Design the arm that carries the side beam of a small delivery vehicle's welded frame. Measure from the vehicle's centreline and from the deck, which is the flush top of the frame. The main rail's outer face is at 130 mm and is 60 mm deep from the deck down. The side beam's inner face is at 345 mm; the beam is 40 mm wide and 40 mm deep. An upright cross plate, square to both, is welded along the arm's flank. 

Locker cabinet and parcels weigh 240 kg and rest on four such arms, through the middle of the side beams. Allow three times the still load for potholes. Nothing may rise above the deck. Road spray reaches it. We need 400 a year.

Each arm carries 240 x 9.81 / 4 = 590 N at rest, so 1.8 kN in a pothole. The load enters at the middle of the side beam, 365 mm out, and the root is at 130 mm. That makes 1.8 kN x 0.235 m = 423 N m.

A square tube of 40 x 40 x 2 mm has a section modulus of about 3.5 cm³ and sees 120 MPa, half the yield of S235. It is as deep as the side beam, so the two tops and undersides line up for welding. Its flat flank gives the cross plate a straight seam.

The piece is sawn square to 215 mm, the distance between the two faces. It has no holes that could let water in, and the welds close its ends. Mild steel welds readily to the rest of the frame and is painted with it.

The part in OpenSCAD (millimetres):

```openscad
// Outrigger, drawn along z about its middle, which sits 237.5 mm from the vehicle's centreline; y is up, and the deck is at y = 20.

$fn = 96;

RAIL = [40, 60, 3];
BEAM = [40, 40, 2];
RAIL_X = 110;
SIDE_BEAM_X = 365;
RAIL_FACE_X = RAIL_X + RAIL[0] / 2;
OUTRIGGER_L = SIDE_BEAM_X - BEAM[0] / 2 - RAIL_FACE_X;
section = BEAM;
length = OUTRIGGER_L;

width = section[0];
height = section[1];
wall = section[2];

module rounded_rectangle(width, height, radius) {
    offset(r = radius)
        square([width - 2 * radius, height - 2 * radius], center = true);
}

module tube() {
    linear_extrude(height = length, center = true)
        difference() {
            rounded_rectangle(width, height, 1.5 * wall);
            rounded_rectangle(width - 2 * wall, height - 2 * wall, wall / 2);
        }
}

tube();
```
